Design the main body of an air gripper; 300 a year, in coolant and chips. Datum: centre of the face that seats on the cylinder, x along the jaws, z up.

- Wrist plate: front plane y −29, two M6 at x ±21, z 7.
- Cylinder below: bore 44.975, entered 10 mm, with a 41 × 2 O-ring; four M4 on a 53 mm circle, 60° from x.
- Rod bushing: 23.96 diameter, shoulder at z 11.5, top at z 20, its wiper's lip at z 21.5. Its 33 mm flange and spring lie below.
- Rod: 14 mm, rising to z 46.5.
- Two cranks, 13.5 thick, on 10 mm dowels at x ±22, z 33.5. Their 9 mm radius hubs drop 6 mm during assembly. Screwed M30 × 1.5 caps, 11 long with 34 × 3.5 heads, close the front.
- Jaw feet: 21.96 × 11.96, soles at z 53.5, posts 13.5 deep. Each tips with up to 81 N m.
- Rear: M5 air port at z 7, three M6 grease nipples: x ±26, z 60.5 for the grease grooves in the feet's sides, and x 0, z 33.5 for the rod.
- Each end: two M5 for a sensor bracket, 20 apart, z 24; y −12 and 8 on the left (−x), −8 and 12 on the right.

The jaws need a hard, straight guide and the pivots a stiff wall, so one piece of 42CrMo4 does both. It is turned for the flange, spigot and bushing seat, then milled. The guide is hardened and ground.

The T-slot is 22 × 12 mm with a 14 mm throat, open at both ends for cutter and wheel. Lips 7 mm thick take the tipping load. The crank cavity has round ends and a floor at z 18, so a lowered hub clears it by 0.5 mm.

Each pivot hole is bored in line through its cap seat. The rear socket is 0.025 mm tight on the dowel, with a 5 mm knock-out hole behind.

The spigot is 44.935 mm across, 0.04 mm free in the cylinder. Inside it, a 38 mm recess takes the spring and connects to the air port. Two 6 mm drains leave the cavity at floor level. The block is 90 × 36 mm; the flange below is 14 mm thick, with flats 58 mm apart.

CAD program (FreeCAD, mm):

```python
"""Body."""

import math

import FreeCAD as App
import Part
from FreeCAD import Vector

FIT = 0.04  # play of running and locating fits, taken off the inner piece
EDGE = 0.6  # chamfer of outer edges
TAP_DRILL = {4: 3.3, 5: 4.2, 6: 5}
BODY_W, BODY_D, BODY_H = 90, 36, 72.5
FLANGE_D, FLANGE_FLATS, FLANGE_T, FLANGE_EDGE = 81, 58, 14, 1
BLOCK_Z, ROOT_R = 15.5, 1
MOUNT_X, MOUNT_MOUTH, MOUNT_THREAD, MOUNT_DRILL = 21, 7, 10, 13  # two M6 holes
CHANNEL, ROD_WAY, LIP_EDGE = 14, 15, 0.3
GUIDE_W, GUIDE_H, GUIDE_Z = 22, 12, 53.5  # head of the T-slot
CAVITY_L, CAVITY_Z = 76, 18  # its straight walls end level with the outer edge of the cranks' hubs
PIVOT_X, PIVOT_Z = 22, 33.5
DRAIN_D, DRAIN_Z, DRAIN_L = 6, CAVITY_Z + 2.5, 12  # two drains at the rear, level with the cavity's floor
SPIGOT_H, SPIGOT_GROOVE_Z = 10, -8.5
RECESS_D, RECESS_Z = 38, 11.5  # takes the spring and the bushing's flange
PORT_THREAD, PORT_DRILL = 5.5, 11  # M5 closing port, open to the recess
CAP_D = 34
CAP_HEAD = 3.5
CAP_THREAD = 30
CAP_PITCH = 1.5
CAP_L = (BODY_D - CHANNEL) / 2
PIVOT_D = 10
PIVOT_SOCKET = 7.5
KNOCK_OUT_D = 5
PIVOT_PRESS = 0.025
NIPPLE_X, NIPPLE_Z = 26, GUIDE_Z + 7  # meets the grease groove in the side of each jaw's foot and, with the jaws open, the notch for the crank's nose as well
NIPPLE_D = 6
BORE = 45
HARD_COAT = 0.025  # hard anodising closes the bore by its thickness; the spigot leaves room for it
SPIGOT_D = BORE - HARD_COAT - FIT
BOLT_CIRCLE = 53
BOLT_ANGLE = 60
BOLT_THREAD, BOLT_DRILL = 8.5, 11
BOLTS = [(sx * BOLT_CIRCLE / 2 * math.cos(math.radians(BOLT_ANGLE)),
          sy * BOLT_CIRCLE / 2 * math.sin(math.radians(BOLT_ANGLE)))
         for sx, sy in ((1, 1), (-1, 1), (-1, -1), (1, -1))]
SPIGOT_GROOVE = (41.7, 2.5)
BUSH_D = 24
BUSH_MOUTH, BUSH_LEAD, BUSH_SEAT_Z = 25.2, 1.7, 22  # its seat in the body
BRACKET_Y, BRACKET_Z, BRACKET_HOLE_Y, BRACKET_HOLE_Z = -2, 19, 10, 5
BRACKET_THREAD, BRACKET_DRILL = 7.3, 8.6

# rotations that turn +z out of a side of the body
FRONT = App.Rotation(Vector(1, 0, 0), 90)
REAR = App.Rotation(Vector(1, 0, 0), -90)
LEFT = App.Rotation(Vector(0, 1, 0), -90)
UNDER = App.Rotation(Vector(1, 0, 0), 180)

CLOSING_PORT = App.Placement(Vector(0, FLANGE_FLATS / 2, FLANGE_T / 2), REAR)
BRACKET_SCREWS = [App.Placement(Vector(-BODY_W / 2, BRACKET_Y + y, BRACKET_Z + BRACKET_HOLE_Z), LEFT)
                  for y in (-BRACKET_HOLE_Y, BRACKET_HOLE_Y)]
HALF_TURN = App.Placement(Vector(0, 0, 0), App.Rotation(Vector(0, 0, 1), 180))
SPARE_HOLES = [HALF_TURN * at for at in BRACKET_SCREWS]  # the same pair on the right end, so that the sensor bracket fits there too
NIPPLES = [Vector(x, BODY_D / 2, z)  # one for each guide, one for the rod's head
           for x, z in ((NIPPLE_X, NIPPLE_Z), (-NIPPLE_X, NIPPLE_Z), (0, PIVOT_Z))]


def polygon_face(points):
    """Face within a closed polygon."""
    return Part.Face(Part.makePolygon(points + points[:1]))


def turned(points):
    """Solid of revolution about z from (radius, z) points."""
    profile = polygon_face([Vector(r, 0, z) for r, z in points])
    return profile.revolve(Vector(0, 0, 0), Vector(0, 0, 1), 360)


def tapped_hole(size, thread, drill, mouth=None):
    """Blind tapped hole with its drill point, down from z = 0."""
    r, core = size / 2, TAP_DRILL[size] / 2
    lip = [(mouth / 2, 0), (r, r - mouth / 2)] if mouth else [(r, 0)]
    return turned([(0, 0)] + lip + [(r, -thread), (core, -thread), (core, -drill), (0, -drill - 0.6 * core)])


# flange and the neck under the block
half = [(FLANGE_FLATS / 2, 0), (FLANGE_FLATS / 2, FLANGE_T - FLANGE_EDGE), (FLANGE_FLATS / 2 - FLANGE_EDGE, FLANGE_T),
        (BODY_D / 2, FLANGE_T), (BODY_D / 2, BODY_H)]
outline = half + [(-y, z) for y, z in reversed(half)]
section = polygon_face([Vector(-FLANGE_D, y, z) for y, z in outline]).extrude(Vector(2 * FLANGE_D, 0, 0))
roots = [e for e in section.Edges
         if abs(abs(e.CenterOfMass.y) - BODY_D / 2) < 1e-6 and abs(e.CenterOfMass.z - FLANGE_T) < 1e-6]
section = section.makeFillet(ROOT_R, roots)
flange = Part.makeCylinder(FLANGE_D / 2, BLOCK_Z).common(section)

# block
block = Part.makeBox(BODY_W, BODY_D, BODY_H - BLOCK_Z, Vector(-BODY_W / 2, -BODY_D / 2, BLOCK_Z))
block = block.makeChamfer(EDGE, [e for e in block.Edges if abs(e.CenterOfMass.z - (BLOCK_Z + BODY_H) / 2) < 1e-6])
block = block.makeChamfer(EDGE, [e for e in block.Edges if abs(e.CenterOfMass.z - BODY_H) < 1e-6])

# spigot with its seal groove
spigot = Part.makeCylinder(SPIGOT_D / 2, SPIGOT_H, Vector(0, 0, -SPIGOT_H))
spigot = spigot.makeChamfer(EDGE, [e for e in spigot.Edges if abs(e.CenterOfMass.z + SPIGOT_H) < 1e-6])
groove_at = Vector(0, 0, SPIGOT_GROOVE_Z)
groove = Part.makeCylinder(BORE / 2, SPIGOT_GROOVE[1], groove_at).cut(
    Part.makeCylinder(SPIGOT_GROOVE[0] / 2, SPIGOT_GROOVE[1], groove_at))
spigot = spigot.cut(groove)

body = flange.fuse(block).removeSplitter()
body = body.fuse(spigot).removeSplitter()

# spring recess, bushing seat and the way for the rod
body = body.cut(turned([
    (0, -SPIGOT_H), (RECESS_D / 2, -SPIGOT_H), (RECESS_D / 2, RECESS_Z), (BUSH_MOUTH / 2, RECESS_Z),
    (BUSH_D / 2, RECESS_Z + BUSH_LEAD), (BUSH_D / 2, BUSH_SEAT_Z), (ROD_WAY / 2, BUSH_SEAT_Z), (ROD_WAY / 2, BODY_H),
    (0, BODY_H)]))

# T-slot with its chamfered lips, and crank cavity
half = [(GUIDE_W / 2, GUIDE_Z), (GUIDE_W / 2, GUIDE_Z + GUIDE_H), (CHANNEL / 2, GUIDE_Z + GUIDE_H),
        (CHANNEL / 2, BODY_H - LIP_EDGE), (CHANNEL / 2 + LIP_EDGE, BODY_H)]
outline = half + [(-y, z) for y, z in reversed(half)]
body = body.cut(polygon_face([Vector(-BODY_W, y, z) for y, z in outline]).extrude(Vector(2 * BODY_W, 0, 0)))

r, x = CHANNEL / 2, (CAVITY_L - CHANNEL) / 2
slot = Part.Wire([
    Part.LineSegment(Vector(-x, -r, CAVITY_Z), Vector(x, -r, CAVITY_Z)).toShape(),
    Part.Arc(Vector(x, -r, CAVITY_Z), Vector(x + r, 0, CAVITY_Z), Vector(x, r, CAVITY_Z)).toShape(),
    Part.LineSegment(Vector(x, r, CAVITY_Z), Vector(-x, r, CAVITY_Z)).toShape(),
    Part.Arc(Vector(-x, r, CAVITY_Z), Vector(-x - r, 0, CAVITY_Z), Vector(-x, -r, CAVITY_Z)).toShape(),
])
body = body.cut(Part.Face(slot).extrude(Vector(0, 0, GUIDE_Z - CAVITY_Z)))

# cap seats, in line with the pivot holes of the rear wall
steps = [
    (CAP_D / 2, CAP_HEAD),
    (CAP_THREAD / 2, CAP_L + 2 * CAP_PITCH),
    ((CAP_THREAD - CAP_PITCH) / 2, CAP_L + CHANNEL),
    ((PIVOT_D - PIVOT_PRESS) / 2, CAP_L + CHANNEL + PIVOT_SOCKET),
    (KNOCK_OUT_D / 2, BODY_D + 1),
]
profile = [(0, 0), (CAP_D / 2 + EDGE, 0)]
top = EDGE
for radius, depth in steps:
    profile += [(radius, -top), (radius, -depth)]
    top = depth
profile.append((0, -top))
cap_seat = turned(profile)
for x in (PIVOT_X, -PIVOT_X):
    at = App.Placement(Vector(x, -BODY_D / 2, PIVOT_Z), FRONT)
    body = body.cut(cap_seat.transformed(at.toMatrix()))

# drains and grease points
for x in (PIVOT_X, -PIVOT_X):
    body = body.cut(Part.makeCylinder(DRAIN_D / 2, DRAIN_L, Vector(x, BODY_D / 2, DRAIN_Z), Vector(0, -1, 0)))
for at in NIPPLES:
    body = body.cut(Part.makeCylinder(NIPPLE_D / 2, CAP_L + 1, at, Vector(0, -1, 0)))

# mounting holes, bracket holes, bolt holes, closing port
mount_hole = tapped_hole(6, MOUNT_THREAD, MOUNT_DRILL, MOUNT_MOUTH)
for x in (MOUNT_X, -MOUNT_X):
    at = App.Placement(Vector(x, -FLANGE_FLATS / 2, FLANGE_T / 2), FRONT)
    body = body.cut(mount_hole.transformed(at.toMatrix()))
bracket_hole = tapped_hole(5, BRACKET_THREAD, BRACKET_DRILL)
for at in BRACKET_SCREWS + SPARE_HOLES:
    body = body.cut(bracket_hole.transformed(at.toMatrix()))
bolt_hole = tapped_hole(4, BOLT_THREAD, BOLT_DRILL)
for x, y in BOLTS:
    at = App.Placement(Vector(x, y, 0), UNDER)
    body = body.cut(bolt_hole.transformed(at.toMatrix()))
body = body.cut(tapped_hole(5, PORT_THREAD, PORT_DRILL).transformed(CLOSING_PORT.toMatrix()))

result = body.removeSplitter()
Part.show(result)
```
